This gear turns the robot's tool shaft, at 7 N m and up to 300 rpm, reversing with every pick. Zero is the shoulder on the shaft that it sits against; heights go up from there.

The shaft's seat is 20.04 mm in diameter and 23 mm long, with a keyway for a 5 × 5 × 20 key centred 11 mm up. The hardened pinion has 18 teeth of module 1 at 20°, spans −1 to 14 mm, and runs 45 mm from the shaft's axis. On the pinion's shaft sits another gear, 47 mm in diameter, from 14 to 22 mm up.

The nearest wall of the case stands 38.8 mm from your axis. The tool stops and starts hard, so keep inertia low, and backlash too. Lubrication is food-grade fluid grease. We make 100 robots a year with one such gear each.

A centre distance of 45 mm and module 1 leave 90 − 18 = 72 teeth, so the wheel is 74 mm in diameter and clears the case by 1.8 mm. The rim is 12 mm wide and stays 2 mm under the neighbouring gear. The teeth see 7/0.036 = 194 N, which bends them with about 194/(12 × 0.43) = 38 MPa.

Above the rim a 32 mm hub goes on to 22 mm. It passes the neighbouring gear with 5.5 mm to spare and gives the wheel a long seat, so it can't wobble. The bore is 20 mm, a press fit with 0.04 mm of grip, and a broached keyway backs it up.

Eight 13 mm holes take out 100 g and leave 3.75 mm under the teeth's roots. Each tooth is thinned by 0.04 mm for backlash.

Rim and bore are turned in one chucking, from 42CrMo4, so the hobbed teeth run true. Only the pinion needs hardening: its teeth work four times as often.

The model, in CadQuery:

```python
"""Drive wheel. The shaft's shoulder, the brief's zero, lies at z = 46 here."""

import math
import cadquery as cq


def polar(radius, angle):
    return radius * math.cos(math.radians(angle)), radius * math.sin(math.radians(angle))


def circle_of(radius, count, start=0):
    return [polar(radius, start + 360 * k / count) for k in range(count)]


LEAD = 0.5  # lead-in chamfer
MAIN_BEARING = (20, 47, 14)
KEY = (5, 20, 3, 2.3)  # DIN 6885: width, length, depth in shaft and in hub
MODULE = 1
PRESSURE_ANGLE = 20
BACKLASH = 0.04
DRIVE_TEETH = 72
DRIVE_R = MODULE * (DRIVE_TEETH + 2) / 2
DRIVE_WHEEL = (46, 58)
DRIVE_HUB, DRIVE_VOID, DRIVE_VOIDS = (32, 68), 13, circle_of(24.5, 8)
SHAFT_R = MAIN_BEARING[0] / 2


def tooth_gaps(teeth, faces):
    """What the hob takes from a spur gear's blank; a tooth stands on +x."""
    def involute(radius):
        angle = math.acos(min(base / radius, 1))
        return math.degrees(math.tan(angle) - angle)

    pitch = MODULE * teeth / 2
    base, root, tip = polar(pitch, PRESSURE_ANGLE)[0], pitch - 1.25 * MODULE, pitch + 1.1 * MODULE
    half = 90 / teeth + math.degrees(BACKLASH / 2 / pitch) - involute(pitch)
    flank = [polar(radius, half + involute(radius)) for radius in (root, pitch, tip)]
    mirrored = [(x, -y) for x, y in flank]
    gap = (
        cq.Workplane("XY", origin=(0, 0, faces[0]))
        .moveTo(root, 0)
        .lineTo(*flank[0])
        .threePointArc(flank[1], flank[2])
        .lineTo(tip + MODULE, 0)
        .lineTo(*mirrored[2])
        .threePointArc(mirrored[1], mirrored[0])
        .close()
        .extrude(faces[1] - faces[0])
    )
    return cq.Workplane("XY").polarArray(0, 180 / teeth, 360, teeth).eachpoint(gap.val())


base_plane = cq.Workplane("XY", origin=(0, 0, DRIVE_WHEEL[0]))
width = DRIVE_WHEEL[1] - DRIVE_WHEEL[0]
length = DRIVE_HUB[1] - DRIVE_WHEEL[0]

disc = base_plane.circle(DRIVE_R).extrude(width).edges("%CIRCLE").chamfer(LEAD)
hub = base_plane.circle(DRIVE_HUB[0] / 2).extrude(length).faces(">Z").edges().chamfer(LEAD)
bore = base_plane.circle(SHAFT_R).extrude(length)
voids = base_plane.pushPoints(DRIVE_VOIDS).circle(DRIVE_VOID / 2).extrude(width)
keyway = cq.Workplane("XY").box(SHAFT_R + KEY[3], KEY[0], DRIVE_HUB[1], centered=(False, True, False))

wheel = (
    disc.union(hub)
    .cut(bore)
    .faces("<Z")
    .edges(cq.selectors.RadiusNthSelector(0))
    .chamfer(LEAD)
    .cut(tooth_gaps(DRIVE_TEETH, DRIVE_WHEEL))
    .cut(voids)
    .cut(keyway)
)

result = wheel
```
